A drone's body has two level aluminium plates, 3 mm thick and 76 mm apart, and each landing leg hangs from four M6 screws that come down through both plates into a bracket below. This part surrounds one such screw, so that both plates share the leg's bending moment and aren't drawn together when the screw is tightened to 6 kN. The hole in the upper plate is 6.6 mm and in the lower 9.3 mm, and the nearest other screw is 20 mm away. It must stand by itself while the upper plate is lowered on. There are 16 on each drone, 960 a year.

The job is a stiff distance piece with a hole through it, so I start from drawn 6061 tube and turn its ends. At 960 a year, a part with one short lathe cycle keeps labour low.

The tube is 12 mm outside with a 7 mm bore, and 8 mm of room remains to the next one. The body is exactly 76 mm long, the distance between the plates.

One end is turned down to a 9 mm spigot, 2.5 mm long. It drops into the lower plate's 9.3 mm hole, holds the pillar upright during assembly, and stays 0.5 mm short of the bracket, so the shoulder carries the load.

That shoulder bears on 45 mm2 round the hole: 6,000 N / 45 = 133 MPa, about half the yield of 6061-T6. The other end has a 0.5 mm chamfer.

CAD program (FreeCAD, mm):

```python
"""Leg pillar. Stands between the main plates on each of a leg's four screws, so that both plates take the leg's moment; its spigot stands in the lower plate."""

import FreeCAD as App
import Part
from FreeCAD import Vector

LEAD = 0.5  # lead-in chamfers
HALF_DEPTH = 38
PILLAR_D, PILLAR_BORE, PILLAR_SPIGOT = 12, 7, (9, 2.5)


def rim(shape, diameter, z):
    """The circular edges of one diameter at one height."""
    return [e for e in shape.Edges
            if isinstance(e.Curve, Part.Circle)
            and abs(e.Curve.Radius - diameter / 2) < 1e-6
            and abs(e.Curve.Center.z - z) < 1e-6]


spigot_d, spigot_length = PILLAR_SPIGOT

outside = Part.makeCylinder(PILLAR_D / 2, 2 * HALF_DEPTH)
outside = outside.fuse(Part.makeCylinder(spigot_d / 2, spigot_length, Vector(0, 0, -spigot_length)))
inside = Part.makeCylinder(PILLAR_BORE / 2, 2 * HALF_DEPTH + spigot_length + 2, Vector(0, 0, -spigot_length - 1))

piece = outside.cut(inside).removeSplitter()
piece = piece.makeChamfer(0.3, rim(piece, spigot_d, -spigot_length))
piece = piece.makeChamfer(LEAD, rim(piece, PILLAR_D, 2 * HALF_DEPTH))

result = piece
Part.show(result)
```
